Close the control box on an exoskeleton's back. Coordinates are from its centre, seen from outside; depths are below the rim.

The box is 186 x 84 mm, with 4 mm corners and 1.6 mm walls. Bosses for 2.9 mm screws: x ±88.5, y ±37.5. Lead slots 5 mm wide run down to 8 mm grommets centred 8.5 mm deep, at (8, -42), (-93, 6) and (-93, -14). A USB slot at (-93, -27), 12 mm wide and 22.5 mm deep, must be blocked while the box is worn.

The battery, 55 mm wide at x 56.5, lies 5.4 mm deep. It slides out at the top edge with the box shut, and may lift by no more than 1 mm.

At x 17 and x -1, a helper needs a screwdriver on trimmers (y -9, board 23 mm deep), sight of 3 mm light pipes (y -18), and 3.5 mm buttons (y -25) that stand 1.6 mm above the rim but must not be pressed by accident. Ten a year.

At ten a year a mould is not worth buying, and printing in ABS gives all the inner features at once. The outer face lies on the printer's bed, so everything else grows upward without support.

The plate is 1.8 mm thick. Two lips, 2 mm high, locate it inside the long walls with 0.3 mm play. Tongues fill the lead slots above the grommets, and because the slots are not symmetrical the lid fits one way only. A 22.2 mm tongue with a rib behind it blocks the USB slot.

Two ribs, 4.9 mm high, stop 0.5 mm above the battery. A notch 24 mm wide and 16 mm deep in the top edge lets a thumb draw it out.

Wells of 4 mm bore and 16 mm length guide the screwdriver to the trimmers. The light pipes have 3.3 mm holes. Each button ends 0.2 mm under the outer face, in a dimple 8 mm wide, so it takes a deliberate fingertip or tool.

The part in CadQuery (millimetres):

```python
"""Box lid. Its inner face lies on z = 0; lips locate it, and two ribs keep the battery on its rails. Tongues close the leads' slots, so it fits one way only.
A long one closes the USB slot, so that no computer can be plugged in while the box is shut for wearing."""

import math
import cadquery as cq

RIGHT, LEFT = -1, 1  # only names for the wearer's arms here: on the lid, the wearer's right lies toward +x
M3_HOLE = 3.4
GROMMET_HOLE = 8
BOX_W = 186
BOX_H = 84
BOX_D = 32
BOX_WALL = 1.6
BOX_R = 4
LID_SCREWS = [(x, y) for x in (-88.5, 88.5) for y in (-37.5, 37.5)]
BOSS = 6.6
LID_T = 1.8
LID_LIP = 2
LID_PLAY = 0.3
BOARD_X = -41
SOCKETS = {"right arm": (37, 6), "switch": (55, 12), "left arm": (-37, 6), "stop": (-37, -14)}
BATTERY = (55, 69, 19)
BATTERY_X = 56.5
BATTERY_Z = 7.6
CRADLE_PLAY = 0.5
CRADLE_RAILS = 37
THUMB_NOTCH = (24, 16)
SETTING_X, TRIMMER_Y, LAMP_Y, TEACH_Y = {RIGHT: 58, LEFT: 40}, -9, -18, -25  # each arm's gain trimmer, lamp and teach button, on the board
WELL_D, WELL_BORE, WELL_L = 6.4, 4, 16  # leads a screwdriver from the lid to a trimmer
PIPE_D = 3
TEACH_D = 3.5
TEACH_DIMPLE = 8
USB_Y, USB_Z, USB_W = -27, 9.5, 12  # a slot from this height to the rim passes a mini-B plug
PORTS = {  # where a lead leaves the box, and which way
    "right arm": (8, -BOX_H / 2, -90), "left arm": (-BOX_W / 2, SOCKETS["left arm"][1], 180), "stop": (-BOX_W / 2, SOCKETS["stop"][1], 180),
}
PORT_Z, PORT_SLOT = 23.5, 5  # a slot to the rim passes the wires of a finished harness


def sin(a):
    return math.sin(math.radians(a))


def cos(a):
    return math.cos(math.radians(a))


def polar(r, a, start=(0, 0)):
    return start[0] + r * cos(a), start[1] + r * sin(a)


BATTERY_Y = (BOX_H - BATTERY[1]) / 2  # its end is flush with the box's top
BATTERY_RAILS = [BATTERY_X + k * CRADLE_RAILS / 2 for k in (-1, 1)]


def settings(y):
    """Both arms' trimmers, lamps or buttons, in the box."""
    return [(BOARD_X + x, y) for x in SETTING_X.values()]


tongue, shutter = BOX_D - PORT_Z - GROMMET_HOLE / 2 - LID_PLAY, BOX_D - USB_Z - LID_PLAY
rib, foot = BOX_D - BATTERY_Z - BATTERY[2] - CRADLE_PLAY, BATTERY_Y - BATTERY[1] / 2

part = (
    cq.Workplane("XY")
    .rect(BOX_W, BOX_H)
    .extrude(LID_T)
    .edges("|Z")
    .fillet(BOX_R)
    .faces(">Z")
    .edges()
    .chamfer(0.4)
)

lips = (
    cq.Workplane("XY")
    .rarray(1, BOX_H - 3 * BOX_WALL - 2 * LID_PLAY, 1, 2)
    .rect(2 * LID_SCREWS[-1][0] - BOSS - 2 * LID_PLAY, BOX_WALL)
    .extrude(-LID_LIP)
)
part = part.union(lips)

for x in BATTERY_RAILS:
    part = part.union(
        cq.Workplane("YZ", origin=(x, 0, 0))
        .polyline([(foot, 0), (foot, -rib), (BOX_H / 2 - rib, -rib), (BOX_H / 2, 0)])
        .close()
        .extrude(BOX_WALL / 2, both=True)
    )

notch = (
    cq.Workplane("XY")
    .box(THUMB_NOTCH[0], 2 * THUMB_NOTCH[1], 2 * (LID_T + LID_LIP))
    .edges("|Z")
    .fillet(2 * BOX_R)
    .translate((BATTERY_X, BOX_H / 2, 0))
)
part = part.cut(notch)

for x, y, a in PORTS.values():
    part = part.union(
        cq.Workplane("XY")
        .rect(BOX_WALL - LID_PLAY, PORT_SLOT - 2 * LID_PLAY)
        .extrude(-tongue)
        .rotate((0, 0, 0), (0, 0, 1), a)
        .translate((*polar(-BOX_WALL / 2, a, (x, y)), 0))
    )

usb = (
    cq.Workplane("XY", origin=((BOX_WALL - BOX_W) / 2, USB_Y, 0))
    .rect(BOX_WALL - LID_PLAY, USB_W - 2 * LID_PLAY)
    .extrude(-shutter)
    .center(3 * BOX_WALL / 2, 0)
    .rect(3 * BOX_WALL, BOX_WALL)
    .extrude(-shutter)
)
part = part.union(usb)

part = part.union(cq.Workplane("XY").pushPoints(settings(TRIMMER_Y)).circle(WELL_D / 2).extrude(-WELL_L))
part = part.union(cq.Workplane("XY").pushPoints(settings(LAMP_Y)).circle(WELL_D / 2).extrude(-LID_LIP))

result = (
    part.faces(">Z")
    .workplane(origin=(0, 0, 0))
    .pushPoints(settings(TRIMMER_Y))
    .hole(WELL_BORE)
    .pushPoints(settings(LAMP_Y))
    .hole(PIPE_D + LID_PLAY)
    .pushPoints(settings(TEACH_Y))
    .cskHole(TEACH_D + 4 * LID_PLAY, TEACH_DIMPLE, 100)
    .pushPoints(LID_SCREWS)
    .hole(M3_HOLE)
)
```
